In a small cord winch, three of these hold the front plate parallel to the back plate, 50 mm apart.

- Both plates have holes for M5 at (34, 77), (49, −22) and (−32, −21) mm from the capstan's axis.
- Neighbours between the plates: the capstan's rim, 52 mm in diameter, a 20 mm roller at (29.7, −13.9), and the loaded 5 mm cord, which rises from the capstan and passes the post at (34, 77) with its middle at x = 22.1.
- The slack tail of a 5 mm cord runs round the post at (49, −22) and must not chafe.
- The front plate carries up to 98 N sideways from a cord sheave.
- Used outdoors; 150 a year.

Only the length matters to the winch, so the post is bright round bar with its ends faced to 50 mm. The bar's own surface is smooth enough for the cord's tail, and nothing else on the outside needs cutting.

The roller's surface is 10.9 mm from the nearest post's axis. A 14 mm post leaves 3.9 mm there and 4.5 mm of wall round an M5 thread. The loaded cord comes closer: its surface is 34 − 22.1 − 2.5 = 9.4 mm from the top post's axis, which leaves 2.4 mm.

If one post took the whole 98 N, it would bend by 98 × 25 = 2.5 N m, or 9 MPa in the full section. Aluminium 6061-T6 is ample and light.

Each end is tapped 12 mm deep and chamfered by 0.5 mm. All three posts are alike and fit either way round.

CAD program (CadQuery, mm):

```python
"""Winch post. Z is the post's own axis, not the capstan's, and the origin lies midway between the plates."""

import cadquery as cq

PITCH = {2.5: 0.45, 3: 0.5, 4: 0.7, 5: 0.8, 6: 1, 8: 1.25}  # ISO 261 coarse
MAST_Y = 25
POST_D = 14


def tapped(body, face, size, depth):
    body = body.faces(face).workplane(origin=(0, 0, 0)).hole(size, depth)
    return (
        body.faces(face)
        .workplane(origin=(0, 0, 0))
        .hole(size - PITCH[size], depth + 3 * PITCH[size])
    )


post = (
    cq.Workplane("XY")
    .circle(POST_D / 2)
    .extrude(MAST_Y, both=True)
    .faces("|Z")
    .edges()
    .chamfer(0.5)
)
for end in (">Z", "<Z"):
    post = tapped(post, end, 5, 12)

result = post
```
